- Covers the encoder on the rear of a servo motor and carries its lead outlet. Datum: the bracket's rim, depth 0, and the shaft's axis; Y points to the outlet.
- Bracket: a cross-shaped land, 53.6 x 55.6 mm with arms 20.6 and 38.6 mm wide, reaches into the cap. A rubber seal, 1 mm wide and 1.5 mm high, lies round it.
- M3 threads for the cap at (±26.2, ±16), reached from behind.
- Inside, the encoder's lead loops to a depth of 29.6 mm.
- Outlet: plate 19 x 38 mm, long side across the shaft, centred 22.5 mm deep, with M2.5 x 8 screws on 13 x 32 mm through 3 mm of plate. Its gasket is 16 mm across, and the lead's plug needs a 12 mm hole.
- Limits: 60 mm square except at the outlet, 43 mm deep.
- Water jets, knocks, up to 85 °C.
- 20,000 a year.

Water jets and knocks ask for a stiff closed shell. It is moulded in PBT-GF30 V0, with 2 mm walls and 1° of draft. At 32 mm deep it leaves 0.4 mm behind the lead's loop.

The shell follows the land's cross shape. Lugs 4.5 mm thick fill its corners only at the mouth, so the four M3 screws sit in the recesses, outside the seal. A rebate in the mouth is 1.15 mm deep and squeezes the 1.5 mm seal by 23% when the rim meets the bracket.

The outlet's pad stands 8 mm above the shell. That gives its screws depth for threaded inserts in blind holes, with the 2 mm wall still closed below them. Pockets between the screw bosses and the gasket's ring keep the pad from becoming a thick lump that would sink. Its middle hole, 12 mm at its narrowest, passes the plug. A slide from above forms pad, pockets and holes.

The part in CadQuery (millimetres):

```python
"""Encoder cap. The bracket's rim is z = 0, and depth runs toward -Z. BRACKET_Z, CAP_Z and PLATE_Z count from the face of the motor's front flange."""

import math
import cadquery as cq

DRAFT = 1  # degrees, on the shell inside and out; the pad's sides have half of it
ROOT_R = 0.5  # in the inside corners of castings and mouldings
CLEAR = {2.5: 2.9, 3: 3.4}  # clearance hole of each screw
FLANGE = 60
FLANGE_T = 6
BODY_L = 54.5
RAIL = 40
GLAND_W = 1.2
CAP_SCREW_X, CAP_SCREW_Y = 26.2, 16
BRACKET_Z = -FLANGE_T - BODY_L
RIM_T = 1.5
CAP_L, CAP_SIDE, CAP_TOP_RAIL, CAP_SIDE_RAIL, CAP_R, LUG_T = 32, 58, 43, 25, 3, 4.5
CAP_WALL, CAP_EDGE_R = 2, 1.2
CAP_Z = BRACKET_Z - RIM_T
PAD_Y = 38
PAD_HOLE = 12
PAD_POCKET = 8
PAD_POCKET_R = 1.2
PAD_WALL = 2
INSERT_HOLE = 3.5
PLATE_W = 19
PLATE_L = 38
PLATE_R = 2.5
PLATE_SCREWS = (13, 32)
PLATE_Z = CAP_Z - CAP_L + PLATE_W / 2
GASKET_D = 16
GASKET_ROOM = 1.15


def four(x, y):
    return [(x, y), (-x, y), (-x, -y), (x, -y)]


def slope(length, angle):
    return length * math.tan(math.radians(angle))


CAP_SCREWS = four(CAP_SCREW_X, CAP_SCREW_Y)


def cross(wide, high, top_rail, side_rail, edge, notch, inset=0):
    """The motor's outline: a square with its four corners recessed for the mounting screws."""
    x, y = top_rail / 2 + 0.1, side_rail / 2 + 0.1
    return (
        cq.Sketch()
        .rect(wide - 2 * inset, side_rail - 2 * inset)
        .rect(top_rail - 2 * inset, high - 2 * inset)
        .clean()
        .vertices(cq.selectors.BoxSelector((-x, -y, -1), (x, y, 1)))
        .fillet(notch + inset)
        .reset()
        .vertices("<X or >X or <Y or >Y")
        .fillet(max(edge - inset, 1))
        .reset()
    )


def rim_outline():
    return cross(FLANGE, FLANGE, CAP_TOP_RAIL, RAIL, CAP_R, CAP_R)


def cap_outline(inset=0):
    return cross(CAP_SIDE, FLANGE, CAP_TOP_RAIL, CAP_SIDE_RAIL, CAP_R, CAP_R, inset)


def pad_plane(y):
    """On the cap's outlet pad: x along the shaft, z up."""
    return cq.Plane((0, y, PLATE_Z - CAP_Z), (0, 0, 1), (0, 1, 0))


def drafted(outline, length, angle, plane=cq.Plane.XY()):
    """The outline drawn out along the plane's normal, narrowing by the angle on each side."""
    solids = []
    for face in outline:
        start = face.outerWire()
        end = start.offset2D(-slope(abs(length), angle), "intersection")[0]
        end = end.translate(cq.Vector(0, 0, length))
        solids.append(cq.Solid.makeLoft([start, end]).moved(plane.location))
    return cq.Workplane("XY").newObject(solids)


def cap_room():
    gland = cq.Workplane("XY").placeSketch(cap_outline(CAP_WALL - GLAND_W)).extrude(-GASKET_ROOM)
    return (
        drafted(cap_outline(CAP_WALL), CAP_WALL - CAP_L, DRAFT)
        .faces("<Z")
        .edges()
        .fillet(ROOT_R)
        .union(gland)
    )


cap = drafted(cap_outline(), -CAP_L, DRAFT).faces("<Z").edges().fillet(CAP_EDGE_R)
cap = cap.union(drafted(rim_outline(), -LUG_T, DRAFT))

foot = FLANGE / 2 - CAP_WALL
pad = cq.Sketch().rect(PLATE_W - 0.1, PLATE_L - 0.1).vertices().fillet(PLATE_R).reset()
cap = cap.union(drafted(pad, PAD_Y - foot, DRAFT / 2, pad_plane(foot)))
cap = cap.cut(cap_room())

screw_hole = cq.Solid.makeCone(CLEAR[3] / 2 + slope(LUG_T, DRAFT), CLEAR[3] / 2, LUG_T)
cap = cap.cut(
    cq.Workplane("XY", origin=(0, 0, -LUG_T))
    .pushPoints(CAP_SCREWS)
    .eachpoint(lambda loc: screw_hole.moved(loc), True)
)

pockets = (  # they keep the pad's walls even
    cq.Sketch()
    .rect(PLATE_W - 2 * PAD_WALL, PLATE_L - 2 * PAD_WALL)
    .circle(GASKET_D / 2 + 0.1, mode="s")
    .rarray(*PLATE_SCREWS, 2, 2)
    .rect(INSERT_HOLE + 1.5 * PAD_WALL, INSERT_HOLE + 1.5 * PAD_WALL, mode="s")
    .reset()
    .vertices()
    .fillet(PAD_POCKET_R)
    .reset()
)
cap = cap.cut(drafted(pockets, -PAD_POCKET, DRAFT, pad_plane(PAD_Y)))

outlet = cq.Solid.makeCone(
    PAD_HOLE / 2,
    PAD_HOLE / 2 + slope(PAD_HOLE, DRAFT),
    PAD_HOLE,
    cq.Vector(0, PAD_Y - PAD_HOLE, PLATE_Z - CAP_Z),
    cq.Vector(0, 1, 0),
)
cap = cap.cut(cq.Workplane(obj=outlet))
cap = cap.cut(
    cq.Workplane(pad_plane(PAD_Y))
    .rarray(*PLATE_SCREWS, 2, 2)
    .circle(INSERT_HOLE / 2)
    .extrude(-PAD_POCKET)
)

result = cap
```
